A boring machine's table slide runs on a dovetail way. This part fills the gap along one flank and takes up play and wear.

- Gap: between the parallel flanks of way and slide, 6.7 mm apart measured square to them. Both stand at 60° to the way's bearing face. The gap reaches from that face to 16.5 mm in front of it and is 210 mm long.
- Adjustment: three flat-ended M8 screws in the slide, parallel to the bearing face and 8 mm in front of it, at 22, 74 and 126 mm from the slide's lower end.
- The part must travel with the slide, 89 mm by hand, several times a day.
- Load: clamping puts 95 N·m on the slide. Over 136 mm of engaged way that presses about 1,040 N on this flank.
- Wood dust; oiled monthly.
- 300 pieces a year.

Three screws must push a strip evenly against a slanted flank and carry it along with the slide.

The strip is C45, sawn from bright flat bar and milled. At 6.2 mm thick it slips into the 6.7 mm gap, and the screws close the rest. The sliding face is ground, since it runs on the way. The long edges are bevelled to lie parallel to the bearing face. They are 15 mm apart, which leaves about 0.5 mm on one side and 1 mm on the other, so only the flanks touch.

The screws meet the strip 30° off square, and on a plain face each would bear on one edge and push the strip sideways. Each therefore has an 8.2 mm seat with a floor square to the screw, 2.9 mm deep at its middle. The seats also hold the strip lengthwise, with no separate pin. Its length is 200 mm, inside the slide's 210 mm.

The part in build123d (millimetres):

```python
"""Gib."""

from math import cos, radians, tan
from build123d import *

REAR = (1, 0, 0)
RIGHT = (0, -1, 0)
UP = (0, 0, 1)
PLAY = 0.05
WAY_ROOT_W = 82
WAY_DEPTH = 16
FLANK = tan(radians(30))
GIB_T, GIB_L, GIB_SEAT_Y, GIB_SEAT_D, GIB_SCREW_H, WAY_GAP, WAY_PLAY = 6.2, 200, 50, 8.2, (22, 74, 126), 0.5, 3 * PLAY  # the top screw stays on the way
GIB_W = GIB_T / cos(radians(30))


def plan(z):
    return Plane.XY.offset(z)


def seat(at, way=UP, spin=0):
    """The place of a piece whose own z points that way."""
    return Plane(at, x_dir=UP if way[0] else REAR, z_dir=way).location * Rot(0, 0, spin)


def outline(plane, points):
    """A sketch through corners (u, v) or (u, v, radius)."""
    with BuildSketch(plane) as sketch:
        with BuildLine():
            Polyline(*[p[:2] for p in points], close=True)
        make_face()
        for u, v, r in (p for p in points if len(p) > 2 and p[2]):
            fillet(sketch.vertices().sort_by_distance((u, v, 0))[0], r)
    return sketch.sketch


def boss(places, way, d, length, mode=Mode.ADD):
    with Locations(*[seat(at, way) for at in places]):
        Cylinder(d / 2, length, align=(Align.CENTER, Align.CENTER, Align.MIN), mode=mode)


def drill(places, way, d, depth):
    boss(places, way, d, depth, Mode.SUBTRACT)


def prism(plane, points, length, mode=Mode.ADD):
    extrude(outline(plane, points), length, dir=plane.z_dir, mode=mode)


def gib_places(y):
    return [(-WAY_DEPTH / 2, -y, z) for z in GIB_SCREW_H]


def gib_flank(x):
    return x * FLANK - (WAY_ROOT_W + WAY_PLAY) / 2


near, far = -WAY_GAP, WAY_GAP - WAY_DEPTH
with BuildPart() as gib:
    prism(plan(0), [(near, gib_flank(near)), (far, gib_flank(far)), (far, gib_flank(far) - GIB_W), (near, gib_flank(near) - GIB_W)], GIB_L)
    drill(gib_places(GIB_SEAT_Y), RIGHT, GIB_SEAT_D, GIB_W)

result = gib.part
```
